Two of these carry a plate with pump and camera, about 0.5 kg in all, below the nose of a spraying drone.

- Distance to bridge: 92 mm, from the body's underside to the top of the plate.
- At both ends, two 3.5 x 13 tapping screws, 24 mm apart fore and aft and 38 mm out from the aircraft's centre line. They pass through 3 mm of floor above and 2 mm of plate below.
- Between the aircraft's centre line and the part, the pump reaches out 30.5 mm. The plate's edge lies at 44 mm.
- Loads: 3 g in a landing, so about 7 N each, and steady vibration from a pump at 3,500 rpm.
- Spray liquid drips on it.
- The same piece serves left and right, 2,000 a year.

With 7 N to carry, strength is no issue; stiffness against the pump's shaking and a good bite for the screws are. A flat post 38 mm wide and 11 mm thick fits between pump and plate edge and is stiff fore and aft.

Solid, it would be slow to cool and would sink. So it is moulded in glass-filled nylon as an open lattice: six pockets from one side leave a 2.5 mm web and ribs of 2 mm or more. The mould opens across the flat, and the pockets need no slides.

At each end two full-depth blocks remain round the screw holes. These are 2.8 mm across and 13 mm deep, which gives the screws 10 mm of bite above and 11 mm below. Slides core them, so nothing is drilled. Both ends are alike, so it fits either way up.

CAD program (CadQuery, mm):

```python
"""Pump hanger. z = 0 is the top of the plate; x = 0 is the line of the screws, 38 mm out from the aircraft's centre line.

x points outward, y runs fore and aft. FLOOR and PLATE_Z are heights above the ground.
"""

import cadquery as cq

DRAFT = 1
FLOOR = 247
PLATE_Z = 155
HANGER_T = 11
HANGER_W = 38
HANGER_SCREW = 12

HANGER_H = FLOOR - PLATE_Z

cell = (HANGER_H - 28) / 2
pocket_plane = cq.Workplane("ZY", origin=(HANGER_T / 2, 0, HANGER_H / 2))
screws = [(0, -HANGER_SCREW), (0, HANGER_SCREW)]

hanger = (
    cq.Workplane("XY")
    .polyline([
        (-HANGER_T / 2, -HANGER_W / 2),
        (HANGER_T / 2, 0.2 - HANGER_W / 2),
        (HANGER_T / 2, HANGER_W / 2 - 0.2),
        (-HANGER_T / 2, HANGER_W / 2),
    ])
    .close()
    .extrude(HANGER_H)
    .copyWorkplane(pocket_plane)
    .rarray(cell, 17.5, 2, 2)
    .rect(cell - 2, 15.5)
    .cutBlind(HANGER_T - 2.5, taper=DRAFT)
    .copyWorkplane(pocket_plane)
    .rarray(HANGER_H - 15.5, 1, 2, 1)
    .rect(10.5, 15)
    .cutBlind(HANGER_T - 2.5, taper=DRAFT)
    .copyWorkplane(cq.Workplane("XY"))
    .pushPoints(screws)
    .circle(2.8 / 2)
    .cutBlind(13)
    .copyWorkplane(cq.Workplane("XY", origin=(0, 0, HANGER_H)))
    .pushPoints(screws)
    .circle(2.8 / 2)
    .cutBlind(-13)
)

result = hanger
```
